Two facing pawls hold a stack of microplates and must stay shut without power. Sizes are out from the shaft wall's outer face, up from the deck, sideways from the middle. The stack's centre is 67.4 mm inward.

- Plates: skirt 127.76 mm long, body up to 125.2 mm; held 12 mm up. The pawl closes above a flange up to 7.62 mm high, into a gap of 6.7 mm, less where plates nest.
- Wall: 3.2 mm thick; windows 20 mm each side, 10 mm wide, 5.5 to 17.5 mm up.
- Pivot: 3 mm pin, 7.2 mm out, 3.7 mm up, between clips 60.1 mm apart. Room: 12.8 mm out.
- Seat sensor: inductive, in the deck, 7.2 mm out, 24 mm to either side; sees 3 mm.
- Spring: 5 mm thick, presses down 5.1 mm out, 7 mm up.
- Pusher: 2.4 mm out, rises to 6.7 mm up; must open the pawl 14 degrees.
- Hand release: ramps 15.3 mm each side, 30 degrees from vertical, 5.6 mm out at 16 mm up, descend 6 mm.

Loads: 25 N of plates, knocks included; 30/tan 30° = 52 N from the ramps. Spills, ethanol. 600 a year.

Safety without power comes from where the pivot lies. The plates press about 11 mm inward of it, so their weight turns the pawl down onto the window sills. The fingers' flat underside, 5.5 mm up, rests there, and the pin carries little.

I mill it from 303 stainless steel, which machines freely and stands ethanol; saline spills must be wiped off.

Two fingers reach 4.7 mm inward, so facing tips stand 125.4 mm apart: 0.1 mm clear of the longest body at each end, with 1.2 mm under the skirt. Each tip is 0.8 mm thick and thickens at 45 degrees, to enter the gap above the flange. At 14 degrees the tips lie 0.7 mm behind the shaft's inner face.

A middle tab meets the pusher 4.8 mm from the pivot, where 1.2 mm of lift gives the 14 degrees. Two horns, 6 mm wide and 2 mm thick, take the ramps: 26 N x 10 mm / 4 mm³ = 65 MPa at the root. A shallow pocket centres the spring. Lugs at both ends take the pin and hang to 0.9 mm above the deck, where the sensor sees them.

The part in build123d (millimetres):

```python
"""Pawl."""

from math import radians, tan
from build123d import *

SHAFT_X = 64.2
WALL = 3.2
SIDE_X = SHAFT_X + WALL
TONGUE_Y = 16.3
RIB_W = 2
RAMP_ANGLE = 30
PAWL_X = 7.2
PAWL_Z = 3.7
PAWL_Y = 29.8
PAWL_FRONT, PAWL_BACK, PAWL_FOOT, PAWL_TOP, PAWL_CHAMFER, LUG_W, TAB_X, TAB_W = 4, 10.4, 0.9, 8, 1, 10, 0.5, 9
HORN_Y, HORN_W, HORN_T, HORN_Z, HORN_BEVEL = TONGUE_Y - RIB_W / 2, 6, 2, 18, 0.8
AXLE_HOLE = 3.1
TIP_GAP = 125.4  # passes the longest SLAS plate body, 125.2, and holds 1.2 of each end of the skirt
FINGER_X, FINGER_BACK, FINGER_Y, FINGER_W, FINGER_Z, FINGER_SLOPE, FINGER_LAND, SILL_Z = TIP_GAP / 2 - SIDE_X, -0.3, 20, 6, 12, 1.9, 0.8, 5.5
SPRING_X = 5.1
SPRING_SEAT = 5.5
SPRING_Z = 7


def pair(x, *rest):
    return [(-x, *rest), (x, *rest)]


UP = (Align.CENTER, Align.CENTER, Align.MIN)


def facing_back(y):
    """A plane at y whose coordinates are x and z; holes on it run toward +y."""
    return Plane.XZ.offset(-y)


def span(x0, x1, y0, y1, **how):
    with Locations((x0, y0)):
        return Rectangle(x1 - x0, y1 - y0, align=Align.MIN, **how)


def holes(plane, points, d, depth=None, sink=None):
    with Locations(plane), Locations(*points):
        CounterSinkHole(d / 2, sink / 2, depth, 90) if sink else Hole(d / 2, depth)


def pawl_plan():
    with BuildSketch() as plan:  # a bar with two fingers and the tab that the pusher lifts
        span(PAWL_FRONT, PAWL_BACK, -PAWL_Y, PAWL_Y)
        span(TAB_X, PAWL_X, -TAB_W / 2, TAB_W / 2)
        for y, in pair(FINGER_Y):
            span(FINGER_X, PAWL_X, y - FINGER_W / 2, y + FINGER_W / 2)
        fillet([v for v in plan.vertices() if abs(v.X - PAWL_FRONT) < 0.01 and abs(v.Y) < PAWL_Y - 1], 1.6)
    return plan.sketch


heel, tip, horn = FINGER_X + FINGER_SLOPE, FINGER_Z - FINGER_LAND, PAWL_X - HORN_T / 2
with BuildPart() as pawl:
    extrude(pawl_plan(), FINGER_Z)
    with BuildSketch(Plane.XZ):
        Polygon((FINGER_X, FINGER_Z), (FINGER_X, tip), (heel, tip - FINGER_SLOPE), (heel, SILL_Z), (PAWL_BACK, SILL_Z), (PAWL_BACK, PAWL_TOP),
                (FINGER_BACK, PAWL_TOP), (FINGER_BACK, FINGER_Z), align=None)
    extrude(amount=PAWL_Y, both=True, mode=Mode.INTERSECT)
    with BuildSketch(*(facing_back(y) for y, in pair(PAWL_Y - LUG_W / 2))) as lug:
        span(PAWL_FRONT, PAWL_BACK, PAWL_FOOT, SILL_Z)
        chamfer(lug.vertices().sort_by_distance((PAWL_BACK, PAWL_FOOT))[0], PAWL_CHAMFER)
    extrude(amount=LUG_W / 2, both=True)
    with BuildSketch(*(facing_back(y) for y, in pair(HORN_Y))):
        Polygon((horn, PAWL_TOP), (horn + HORN_T, PAWL_TOP), (horn + HORN_T, HORN_Z), (horn + HORN_BEVEL, HORN_Z),
                (horn, HORN_Z - HORN_BEVEL / tan(radians(RAMP_ANGLE))), align=None)
    extrude(amount=HORN_W / 2, both=True)
    with Locations((SPRING_X, 0, SPRING_Z)):
        Cylinder(SPRING_SEAT / 2, 2, align=UP, mode=Mode.SUBTRACT)
    holes(Plane.XZ, [(PAWL_X, PAWL_Z)], AXLE_HOLE)

result = pawl.part
```
